Body of a hand-carried indexing head for milling tables; 1,200 a year. Millimetres, from base, spindle axis and rear face:

- Spindle: nitrided steel, 101.6 up, 81 Nm, 50 rpm. Journal 62 at 148.5 ahead, tapering 1:20 back to 91. Behind it turns a 79.6 shield. Its collet key, 140 ahead, is reached from above.
- Worm sleeve: 42, O-ring at each end, 60 head on the right; 76.8 ahead, 54 up; 2.15 kN thrust.
- Left face, 66.5 out: motor mount, four screws on 74, centred 76 ahead, 54 up; enclosure screws 28 and 128 ahead, 8 and 128 up; M8x1 home switch 62 ahead, 101.6 up.
- Front cover: six screws on 92.
- Lever pivots: 32 left, 36.5 ahead, 61.3 above and below the axis. With the lever open, the heels of its fork stop on a face 49.5 left. A 60 handwheel sits inside the rear face.
- Carry bar: screws 57 left and 47 right, 105.5 ahead, 198 up.
- Table: 5/8 in slots, 1/2 in bolts, also standing on its back.

Oil inside, flood coolant outside.

Everything else is located from this piece, so it is one sand casting in grey iron, stress-relieved before machining. Iron also serves as the bearing: at 50 rpm the 62 mm journal slides at only π x 62 x 50 / 60 = 162 mm/s, so the nitrided spindle can run directly in a ground taper. The pattern parts at the spindle's axis, with 1° of draft each way.

The 80 mm gear chamber and the 42 mm cross bore overlap by 13 mm, which opens the mesh without another cut. The cross bore steps from 60.3 to 42 to 40.5 mm, all bored from the right. The narrow end lets the sleeve's leading O-ring pass the chamber's edge without touching.

A 108 mm recess keeps the casting 24 mm clear of the handwheel, as room for fingers. Two posts hold the carry bar 33 mm above the deck. The foot has two 13.3 mm bolt slots; a third, in the rear lug, serves when the head stands on its back.

CAD program (CadQuery, mm):

```python
"""Body."""

from math import asin, cos, degrees, radians, sin, tan
import cadquery as cq

# Threads: diameter, pitch, drill
UNF_10, UNC_1_4 = (4.83, 0.794, 4.1), (6.35, 1.27, 5.1)
UNF_1_2 = (12.7, 1.27, 11.5)
NPT_1_8 = (10.2, 0.941, 8.7)  # 1/8-27 without its taper
SENSOR_THREAD = (8, 1, 7)
CLEAR_1_4 = 6.8
HEIGHT, LEFT, RIGHT, DECK, TOP = 101.6, -66.5, 58, 165, 198
FRONT_S, BOSS_S, BOSS_D, LUG_S = 140.8, 148.5, 114, 18
STOCK, DRAFT = 2.5, 1
JOURNAL_D, JOURNAL_TAPER, CHAMBER_D, CHAMBER_S = 62, 1 / 20, 80, 91
LEAD_IN, LEAD_IN_ANGLE = 1.5, 30  # where a seal enters a bore
FINGER_ROOM_D, FINGER_ROOM_S = 108, 14  # round the handwheel
WALL_S, LEDGE_S, WINDOW_X, FLOOR, WINDOW_HALF = 48, 38, -48, 33, 46.5
POCKET_W, POCKET_Z, POCKET_H, POCKET_S = 82, 17, 23, 114
SLOT_W, FOOT_SLOT_S, LUG_SLOT_Z = 13.3, (13, 126), 184  # for 1/2 in table bolts
PIN_SEAT_D = 12.7
PIN_DEPTH = 11
PIN_PITCH = 76.2
OILWAY_D, OILWAY_CIRCLE, WICK_D = 6, 70.5, 6.5
GLASS_D, GLASS_X, WELL_D, WELL_X = 25.4, 49, 18, 31
AIRWAY_D, AIRWAY_X, AIRWAY_RISE = 5, 23, 6.3  # vents the top of the well
NOTCH_D, NOTCH_Z = 16, 157.5
BAR_X = -5
BAR_S = 105.5
BAR_SIZE = (120, 21, 10)
BAR_PITCH = 104
PLATE_AT = (18, -56.5, DECK)
PLATE_PITCH = (62, 59)
RIVET_PILOT = (2.2, 7)
COLLET_KEY_S = 140
COVER_CIRCLE = 92
SHIELD_D = 79.6
MAGNET_S = 62
FACE_GLAND_D, FACE_GLAND_W, FACE_GLAND_DEPTH = 80.8, 2.5, 1.35
ROTARY_DEPTH, ROTARY_W = 2.4, 3  # rotary glands lie in the fixed piece and squeeze a 2.62 cord by 8%
SHIELD_GROOVE = (SHIELD_D + 2 * ROTARY_DEPTH, 50.8, ROTARY_W)  # diameter, station, width
MODULE = 1.25
TEETH = 60
WORM_S = 76
WORM_PD = 20
HELIX = degrees(asin(MODULE / WORM_PD))
GEAR_PD = MODULE * TEETH / cos(radians(HELIX))
CENTRES = (GEAR_PD + WORM_PD) / 2
WORM_Z = HEIGHT - CENTRES
WORM_ENDS = (-56, 53.5)
ECCENTRIC = 0.8
HOUSING_D = 42
HEAD_D = 60.3
HEAD_X = 38
NARROW_D, STEP_X, STEP_L = 40.5, -33, 3  # the leading O-ring passes the gear chamber without touching
LOCK_X = 46.3
MOUNT_CIRCLE = 74
MOUNT_TURN = 20
HUB_L = 11
ACCESS_X = WORM_ENDS[0] + HUB_L / 2
PIVOT_X = -32
PIVOT_S = 36.5
PIVOT_SEAT = 61.3
PIVOT_SINK_D = 20
HEEL_X = -49.5
STOP_FACE = (104, 12, 24)
CASE_AT = cq.Vector(LEFT - 1.4, -78, 0)
CASE_SCREWS = [(y, z) for y in (-50, 50) for z in (8, 128)]
X, Y, Z = cq.Vector(1, 0, 0), cq.Vector(0, 1, 0), cq.Vector(0, 0, 1)
SPINDLE = cq.Plane((0, 0, HEIGHT), (1, 0, 0), (0, -1, 0))
WORM = cq.Plane((0, -WORM_S, WORM_Z), (0, 1, 0), (1, 0, 0))


def bolt_circle(d, count, z, start, frame):
    angles = [radians(start + 360 * k / count) for k in range(count)]
    return [frame.toWorldCoords((d / 2 * cos(a), d / 2 * sin(a), z)) for a in angles]


def journal_d(station):
    return JOURNAL_D - (BOSS_S - station) * JOURNAL_TAPER


HOUSING_Y = -WORM_S - ECCENTRIC
# Tapped holes: places, way, thread, length, depth
BODY_TAPS = {
    "cover": (bolt_circle(COVER_CIRCLE, 6, BOSS_S, 0, SPINDLE), Y, UNC_1_4, 11.5, 14),
    "bar": ([(BAR_X + k * BAR_PITCH / 2, -BAR_S, TOP) for k in (-1, 1)], -Z, UNC_1_4, 12, 15),
    "lug": ([(x, -LUG_S / 2, TOP) for x in (-17.5, 17.5)], -Z, UNC_1_4, 12, 15),
    "fill": ([(0, -124, DECK)], -Z, NPT_1_8, 9, 27.5),
    "key access": ([(0, -COLLET_KEY_S, NOTCH_Z)], -Z, NPT_1_8, 9, 28),
    "drain": ([(0, HOUSING_Y, 0)], Z, NPT_1_8, 11, 35),
    "wick": ([(LEFT, -118, HEIGHT)], X, NPT_1_8, 10, 12),
    "upper pivot": ([(PIVOT_X, -PIVOT_S, HEIGHT + PIVOT_SEAT)], -Z, UNF_1_2, 18.5, 21),
    "lower pivot": ([(PIVOT_X, -PIVOT_S, HEIGHT - PIVOT_SEAT)], Z, UNF_1_2, 18.5, 21),
    "rear lock": ([(LOCK_X, -LEDGE_S, WORM_Z)], -Y, UNC_1_4, 12, 14.5),
    "front lock": ([(LOCK_X, -122, WORM_Z)], Y, UNC_1_4, 18, 20.5),
    "coupling access": ([(ACCESS_X, -WORM_S, 0)], Z, UNC_1_4, 9, 35),
    "sensor": ([(LEFT, -MAGNET_S, HEIGHT)], X, SENSOR_THREAD, 31, 33),
    "mount": (bolt_circle(MOUNT_CIRCLE, 4, LEFT, MOUNT_TURN, WORM), X, UNF_10, 13.5, 15.5),
    "enclosure": ([(LEFT, CASE_AT.y + y, z) for y, z in CASE_SCREWS], X, UNF_10, 12.5, 14.5),
}
PINS = [(0, -31.8 - k * PIN_PITCH, 0) for k in (0, 1)]
REAR_PINS = [(31.8 - k * PIN_PITCH, 0, 19.05) for k in (0, 1)]
OILWAYS = [bolt_circle(OILWAY_CIRCLE, 1, BOSS_S, angle, SPINDLE)[0] for angle in (16, 50, 90, 180)]
GLASS_AT = cq.Vector(RIGHT, -118, 120)


def outline(points):
    """A sketch through corners (u, v) or (u, v, radius)."""
    ends = [p[:2] for p in points]
    sketch = cq.Sketch().polygon([*ends, ends[0]])
    for u, v, radius in (p for p in points if len(p) == 3):
        corner = cq.selectors.NearestToPointSelector((u, v, 0))
        sketch = sketch.reset().vertices(corner).fillet(radius)
    return sketch.reset()


def holes(places, way, d, depth):
    """Cylinders that start at places and run along way."""
    return cq.Workplane().newObject([cq.Solid.makeCylinder(d / 2, depth, cq.Vector(place), way) for place in places])


def tapped(places, way, thread, length, depth):
    d, _, core = thread
    section = [(0, 0), (d / 2, 0), (d / 2, length), (core / 2, length), (core / 2, depth), (0, depth + 0.18 * core)]
    hole = cq.Workplane("XZ").polyline(section).close().revolve(360, (0, 0, 0), (0, 1, 0)).val()
    return cq.Workplane().newObject(
        [hole.moved(cq.Location(cq.Plane(cq.Vector(place), normal=way))) for place in places]
    )


def body_blank():
    """The outside as cast, parted at the spindle's axis."""
    left, rear, high = LEFT - STOCK - 2, STOCK + 2, TOP + 5
    plan = (
        cq.Sketch()
        .rect(RIGHT - left, rear + FRONT_S)
        .vertices(">Y").fillet(3).reset()
        .vertices("<X and <Y").fillet(10).reset()
        .vertices(">X and <Y").fillet(5).reset()
    )
    blank = (
        cq.Workplane(origin=((left + RIGHT) / 2, (rear - FRONT_S) / 2, HEIGHT))
        .placeSketch(plan)
        .extrude(HEIGHT + STOCK, taper=DRAFT)
        .mirror("XY", (0, 0, HEIGHT), union=True)
        .cut(cq.Workplane(origin=(0, 0, TOP + STOCK)).box(400, 400, 20, centered=(True, True, False)))
    )
    # The deck lies between the lug and the posts of the carry bar, and ahead of the posts
    back, front = -BAR_S + BAR_SIZE[1] / 2, -BAR_S - BAR_SIZE[1] / 2
    for step in ([(-LUG_S, high), (-LUG_S - 1, DECK, 3), (back + 1, DECK, 3), (back, high)],
                 [(front, high), (front - 1, DECK, 3), (-BOSS_S, DECK), (-BOSS_S, high)]):
        blank = blank.cut(cq.Workplane("YZ").placeSketch(outline(step)).extrude(80, both=True))
    gap = [(-48, high), (-47, DECK, 4), (38.5, DECK, 4), (39.5, high)]
    blank = blank.cut(cq.Workplane("XZ", origin=(0, -BAR_S, 0)).placeSketch(outline(gap)).extrude(20, both=True))
    blank = blank.edges("|Y").filter(lambda e: abs(e.Center().z - DECK) < 0.1).edges(">X").fillet(2.5)
    for shoulder in ([(23, high), (62, DECK - 1), (62, high)], [(-25, high), (-72, DECK - 1), (-72, high)]):
        blank = blank.cut(cq.Workplane("XZ").placeSketch(outline(shoulder)).extrude(LUG_S + 5, both=True))
    boss = [(0, -BOSS_S - STOCK - 2), (BOSS_D / 2 - 5, -BOSS_S - STOCK), (BOSS_D / 2 - 0.5, -BOSS_S + 2.5, 3),
            (BOSS_D / 2, -FRONT_S + 6), (0, -FRONT_S + 6)]
    return blank.union(
        cq.Workplane(origin=(0, 0, HEIGHT)).placeSketch(outline(boss)).revolve(360, (0, 0, 0), (0, 1, 0))
    )


def body_rooms():
    """What the core leaves open: the closer's window and the pocket over the front bolt slot."""
    roof, ledge, out = HEIGHT + WINDOW_HALF, HEIGHT - WINDOW_HALF, 10
    rooms = holes([(0, out, HEIGHT)], -Y, FINGER_ROOM_D, FINGER_ROOM_S + out)
    for x0, x1, sill in ((WINDOW_X, -17, [(-WALL_S, ledge, 3), (-22, ledge, 3), (-22, FLOOR, 3)]),
                         (-17, 35, [(-WALL_S, ledge, 3), (-LEDGE_S, ledge, 3), (-LEDGE_S, FLOOR, 3)]),
                         (35, RIGHT + out, [(-WALL_S, 74, 5), (-LEDGE_S, 59.5, 5), (-LEDGE_S, FLOOR, 3)])):
        section = [(out, roof), (-WALL_S, roof, 3), *sill, (out, FLOOR)]
        rooms = rooms.union(cq.Workplane("YZ", origin=(x0, 0, 0)).placeSketch(outline(section)).extrude(x1 - x0))
    pocket = (
        cq.Workplane("XZ", origin=(0, -POCKET_S, POCKET_Z + POCKET_H / 2))
        .rect(POCKET_W, POCKET_H)
        .extrude(BOSS_S - POCKET_S)
        .edges("|Y")
        .fillet(5)
    )
    return rooms.union(pocket)


body = (
    body_blank()
    .intersect(cq.Workplane(origin=(LEFT, -BOSS_S, 0)).box(RIGHT + 1 - LEFT, BOSS_S, TOP, centered=False))
    .cut(body_rooms())
)

# Tapered journal, gear chamber and the worm's stepped cross bore
groove_d, groove_s, groove_w = SHIELD_GROOVE
body = (
    body
    .cut(cq.Workplane(obj=cq.Solid.makeCone(
        journal_d(CHAMBER_S) / 2, JOURNAL_D / 2, BOSS_S - CHAMBER_S, cq.Vector(0, -CHAMBER_S, HEIGHT), -Y)))
    .cut(holes([(0, -CHAMBER_S, HEIGHT)], Y, CHAMBER_D, CHAMBER_S))
    .cut(holes([(0, -groove_s, HEIGHT)], -Y, groove_d, groove_w))
)
for d, floor in (NARROW_D, LEFT), (HOUSING_D, STEP_X), (HEAD_D, HEAD_X):
    body = body.cut(holes([(RIGHT, HOUSING_Y, WORM_Z)], -X, d, RIGHT - floor))
lead_in_d = HOUSING_D + 2 * LEAD_IN * tan(radians(LEAD_IN_ANGLE))
for d, end_d, length, x in (HOUSING_D, NARROW_D, STEP_L, STEP_X), (lead_in_d, HOUSING_D, LEAD_IN, HEAD_X):
    cone = cq.Solid.makeCone(d / 2, end_d / 2, length, cq.Vector(x, HOUSING_Y, WORM_Z), -X)
    body = body.cut(cq.Workplane(obj=cone))

# The face that the fork's heels stop on
body = body.cut(
    cq.Workplane("XZ", origin=(HEEL_X + STOP_FACE[1] / 2, 0, HEIGHT))
    .slot2D(STOP_FACE[0], STOP_FACE[1], 90)
    .extrude(STOP_FACE[2])
)
body = body.cut(
    cq.Workplane("XZ", origin=(0, -BOSS_S, HEIGHT))
    .circle((FACE_GLAND_D + FACE_GLAND_W) / 2)
    .circle((FACE_GLAND_D - FACE_GLAND_W) / 2)
    .extrude(-FACE_GLAND_DEPTH)
)

# Bolt slots
for station, way, height in zip(FOOT_SLOT_S, (1, -1), (FLOOR, POCKET_Z)):
    body = body.cut(
        cq.Workplane(origin=(0, 20 * way - station, 0)).slot2D(40 + SLOT_W, SLOT_W, 90).extrude(height)
    )
body = body.cut(
    cq.Workplane("XZ", origin=(0, 0, TOP))
    .slot2D(2 * (TOP - LUG_SLOT_Z) + SLOT_W, SLOT_W, 90)
    .extrude(LUG_S + 2)
)
body = body.cut(holes(PINS, Z, PIN_SEAT_D, PIN_DEPTH)).cut(holes(REAR_PINS, -Y, PIN_SEAT_D, PIN_DEPTH))

# Oilways join the chamber to the bottom and top of the sight glass, the filler and the wick
body = (
    body
    .cut(holes(OILWAYS, Y, OILWAY_D, BOSS_S - CHAMBER_S))
    .cut(holes([GLASS_AT], -X, GLASS_D, RIGHT - GLASS_X))
    .cut(holes([GLASS_AT], -X, WELL_D, RIGHT - WELL_X))
    .cut(holes([GLASS_AT + Z * AIRWAY_RISE], -X, AIRWAY_D, RIGHT - AIRWAY_X))
    .cut(holes(BODY_TAPS["front lock"][0], -Y, CLEAR_1_4, FRONT_S))
    .cut(holes(BODY_TAPS["wick"][0], X, WICK_D, -LEFT))
    .cut(holes(BODY_TAPS["key access"][0], Z, NOTCH_D, DECK - NOTCH_Z))
)
for places, way, *_ in BODY_TAPS["upper pivot"], BODY_TAPS["lower pivot"]:
    body = body.cut(holes(places, -way, PIVOT_SINK_D, HEIGHT - PIVOT_SEAT))
body = body.cut(
    cq.Workplane(origin=PLATE_AT).rarray(*PLATE_PITCH, 2, 2).circle(RIVET_PILOT[0] / 2).extrude(-RIVET_PILOT[1])
)
for tap in BODY_TAPS.values():
    body = body.cut(tapped(*tap))

result = body
```
